Four guards, two of them this piece (3,000 a year), protect the motor ends of a 1.5 kg quadcopter's arms and are all that it stands on, on grass and stones. Taking the motor axis as origin, x outward along the arm and y to the left of that as seen from above, the 6 mm thick pad has its corners at (-15.5, ±6.75), (-7.8, ±11), (7.3, -11), (11, -6.4), (11.3, 1.6), (17.6, 8.4) and (13.5, 11), and runs inward into a shank 13.5 mm wide; screw heads elsewhere on the frame hang 4.7 mm below the arm's underside and must stay off the ground. On the pad sits a motor with a base up to 25 mm across and a bell that runs 2 mm above the pad; its four M3 x 11 screws come from below on circles of 16 to 19 mm, at 45 degrees to the arm, and its 5 mm shaft clip may reach 3 mm below the arm.

A guard that is knocked and landed on should give and spring back, so it is TPU, moulded in one piece with its foot. The foot lifts the arm 8 mm, which leaves 3.3 mm under the lowest screw heads, and it narrows to about a fifth of the sole's width at the ground.

A wall follows the pad and stands about 2.6 mm out from it. The pocket is 0.4 mm tight across, so the guard stays on by itself; the motor screws then clamp its floor. Their heads sit in recesses under 1.5 mm of floor, and 11 − 1.5 − 6 = 3.5 mm of thread reaches the motor.

The rim stands 1 mm above the pad, below the bell, and is cut back to a 25.2 mm circle so that the motor's base lies on metal. The wall stops 8.8 mm inboard of the axis to let the shank out, while a tongue runs on beneath it. A blind hole clears the shaft clip.

The part in CadQuery (millimetres):

```python
"""Arm guard A."""

import math
import cadquery as cq

FOOT_H = 8  # floor to the arms
ARM_T = 6
CLAMP_Z = FOOT_H + ARM_T
PLAY = 0.2  # motor seat below the pad's top, screw recesses below the seam, and taper of the clip's hole in radius
SQUEEZE = 0.4  # across a TPU seat that grips
M3_CLEAR = 3.2
DRAFT = 0.6
AMPLE = 200  # a cut that runs right through
SHANK_W = 13.5
MOTOR_CIRCLES = (16, 19)  # four M3 of a 22xx to 28xx outrunner
MOTOR_PAD = [(-15.5, -SHANK_W / 2, 6), (-7.8, -11, 3), (7.3, -11, 3), (11, -6.4, 3), (11.3, 1.6, 3.5),
             (17.6, 8.4, 1.6), (13.5, 11, 3), (-7.8, 11, 3), (-15.5, SHANK_W / 2, 6)]  # about the motor, +x outward, the horn at +y
GUARD_WALL, GUARD_FLOOR, GUARD_RIM = 2.6, 1.3, 1
MOTOR_SEAT_D = 25.2  # the rim stands back for the base of a 28xx outrunner, 25 across at most, and ends below its bell
GUARD_WALL_END, GUARD_SOLE_END = -8.8, -18
GUARD_LEAD_IN = 8  # flare of the rim, above the motor pad
GUARD_FOOT = [(0, 0.22), (3.4, 0.53)]  # height, and size against the sole
GUARD_RECESS_W = 6  # for the heads of the motor screws, M3 x 11
CLIP_RELIEF_D, CLIP_RELIEF_H = 6, 4  # for the motor shaft's clip


def outline(corners):
    """A polygon with rounded corners."""
    wire = cq.Wire.makePolygon([cq.Vector(x, y, 0) for x, y, _ in corners], close=True)
    for radius in sorted({r for _, _, r in corners}):
        at = [(x, y) for x, y, r in corners if r == radius]
        wire = wire.fillet2D(radius, [v for v in wire.Vertices() if any(math.dist(v.toTuple()[:2], p) < 1e-4 for p in at)])
    return wire


def level(z):
    return cq.Workplane("XY", origin=(0, 0, z))


def profile(wire, z):
    return cq.Workplane(wire.translate(cq.Vector(0, 0, z))).toPending()


def motor_slots(width, z=0):
    inner, outer = MOTOR_CIRCLES
    return level(z).polarArray((inner + outer) / 4, 45, 360, 4).slot2D((outer - inner) / 2 + width, width)


def motor_pad(hand):
    return [(x, hand * y, r) for x, y, r in MOTOR_PAD][::hand]


def guard_sole(hand):
    """The guard seen from below: the motor pad with a wall round it, and a tongue under the shank."""
    pad = motor_pad(hand)
    sole = outline([(GUARD_SOLE_END + GUARD_WALL, -SHANK_W / 3, 1), *pad[1:-1], (GUARD_SOLE_END + GUARD_WALL, SHANK_W / 3, 1)])
    return sole.offset2D(GUARD_WALL)[0]


def guard_pocket(hand):
    far = 2 * GUARD_SOLE_END
    return outline([(far, -SHANK_W / 2, 2), *motor_pad(hand), (far, SHANK_W / 2, 2)]).offset2D(-SQUEEZE / 2)[0]


hand = 1

sole, pocket, seam = guard_sole(hand), guard_pocket(hand), FOOT_H - GUARD_FLOOR
foot = [sole.scale(size).translate(cq.Vector(0, 0, z)) for z, size in GUARD_FOOT]
guard = (
    cq.Workplane(cq.Solid.makeLoft([*foot, sole.translate(cq.Vector(0, 0, seam))]))
    .union(profile(sole, seam).extrude(CLAMP_Z + GUARD_RIM - seam, taper=DRAFT))
    .cut(profile(pocket, FOOT_H).extrude(ARM_T))
    .cut(profile(pocket, CLAMP_Z).extrude(GUARD_RIM, taper=-GUARD_LEAD_IN))
    .cut(level(CLAMP_Z - PLAY).circle(MOTOR_SEAT_D / 2).extrude(2 * GUARD_RIM, taper=-3))
    .cut(
        cq.Workplane("XY")
        .box(AMPLE, AMPLE, AMPLE, centered=(False, True, False))
        .translate((GUARD_WALL_END - AMPLE, 0, FOOT_H))
    )
    .cut(motor_slots(M3_CLEAR).extrude(FOOT_H))
    .cut(motor_slots(GUARD_RECESS_W, seam - PLAY).extrude(-FOOT_H, taper=-1))
    .cut(
        cq.Workplane(
            cq.Solid.makeCone(
                CLIP_RELIEF_D / 2 - PLAY, CLIP_RELIEF_D / 2, CLIP_RELIEF_H, cq.Vector(0, 0, FOOT_H - CLIP_RELIEF_H)
            )
        )
    )
)

result = guard
```
